- One part has two jobs in a thumb joint: to be the bearing on the hinge bolt, and to hold a slip clutch together.
- Datum: the middle plane of the clutch's wheel, z along the bolt.
- Bolt: hardened steel, 2.96 mm.
- Carrier: aluminium from z = -6.5 to 3.25 mm, with an 8 mm reamed bore. Its back may be recessed by 1 mm within 11 mm diameter.
- Disc spring: 8.2 mm bore, from z = 3.3 to 4.5 mm, pushing outward with 1,240 N.
- A nut 1.5 mm thick, made to suit this part, sets that spring and is readjusted after wear.
- Fork: steady faces at z = -6.55 and 6.15 mm, against which the joint runs.
- Slow turning up to 90°, greased, inside a sealed boot. 400 a year.

Bronze runs well on a hardened bolt and on aluminium cheeks, so the sleeve can be the bearing in both directions. It is 12.6 mm long between faces 12.7 mm apart. Its end stands 0.1 mm past the nut, so that the sleeve touches the cheek and the nut doesn't. At the back the head needs the same lead: with head and carrier both ending at z = -6.5 mm, the carrier's aluminium could rub on the cheek's. Before the parts are made, the carrier's designer must therefore cut its back down by 0.1 mm, to z = -6.4 mm, wherever the cheek passes over it, and leave the floor of the recess at z = -5.5 mm. The carrier doesn't have this cut yet. The head then stands 0.1 mm out of the carrier.

The spring's 1,240 N pulls it through the carrier. A head of 10.4 x 1 mm in the carrier's recess holds against that. The body is 8.03 mm for a press fit, and tapers to 8 mm over its first millimetre.

The front end has an M8 x 0.5 thread: the fine pitch gives the 1.5 mm nut three turns and a fine setting. Behind it a 7.2 mm relief lets the tool run out. There the pull is 1,240 N / 33.6 mm² = 37 MPa.

Outside, thread and reamed bore are cut in one chucking, so they are concentric.

The model, in CadQuery:

```python
"""Clutch sleeve. Pressed into the carrier from behind; it turns on the shoulder bolt, and its ends run on the cheeks."""

import cadquery as cq

LEAD_IN = 0.3
PIVOT_D = 3
END_PLAY = 0.1
WHEEL_W = 5.4
CLUTCH_T = 3.8
PRESSURE_T = 0.6
CLUTCH_NUT_T = 1.5
DISC_SPRING_H = 1.2
SLEEVE_D, SLEEVE_TIGHT, SLEEVE_RELIEF_D, SLEEVE_RELIEF_L, SLEEVE_THREAD_L, SLEEVE_HEAD_D, SLEEVE_HEAD_H = 8, 0.03, 7.2, 1, 2.3, 10.4, 1


def turned(profile):
    """Revolves (diameter, z) corners about z."""
    return cq.Workplane("XZ").polyline([(d / 2, z) for d, z in profile]).close().revolve(360, (0, 0), (0, 1))


CLUTCH_FACE, DISC_SPRING_AT = -WHEEL_W / 2, WHEEL_W / 2 + PRESSURE_T
CLUTCH_BACK = CLUTCH_FACE - CLUTCH_T  # the head's end; under the cheek the carrier must still be cut back to 0.1 short of it
CLUTCH_NUT_AT = DISC_SPRING_AT + DISC_SPRING_H
SLEEVE_END = CLUTCH_NUT_AT + CLUTCH_NUT_T + END_PLAY
SLEEVE_THREAD_AT = SLEEVE_END - SLEEVE_THREAD_L
SLEEVE_NOSE = [(SLEEVE_D - 2 * LEAD_IN, SLEEVE_END), (SLEEVE_D, SLEEVE_END - LEAD_IN)]
SLEEVE_SEAT = [(SLEEVE_D, SLEEVE_THREAD_AT - SLEEVE_RELIEF_L), (SLEEVE_D + SLEEVE_TIGHT, SLEEVE_THREAD_AT - 2 * SLEEVE_RELIEF_L),
               (SLEEVE_D + SLEEVE_TIGHT, CLUTCH_BACK + SLEEVE_HEAD_H), (SLEEVE_HEAD_D, CLUTCH_BACK + SLEEVE_HEAD_H)]

relief = [(SLEEVE_D, SLEEVE_THREAD_AT), (SLEEVE_RELIEF_D, SLEEVE_THREAD_AT), (SLEEVE_RELIEF_D, SLEEVE_THREAD_AT - SLEEVE_RELIEF_L)]

result = turned([(PIVOT_D, SLEEVE_END), *SLEEVE_NOSE, *relief, *SLEEVE_SEAT, (SLEEVE_HEAD_D, CLUTCH_BACK), (PIVOT_D, CLUTCH_BACK)])
```
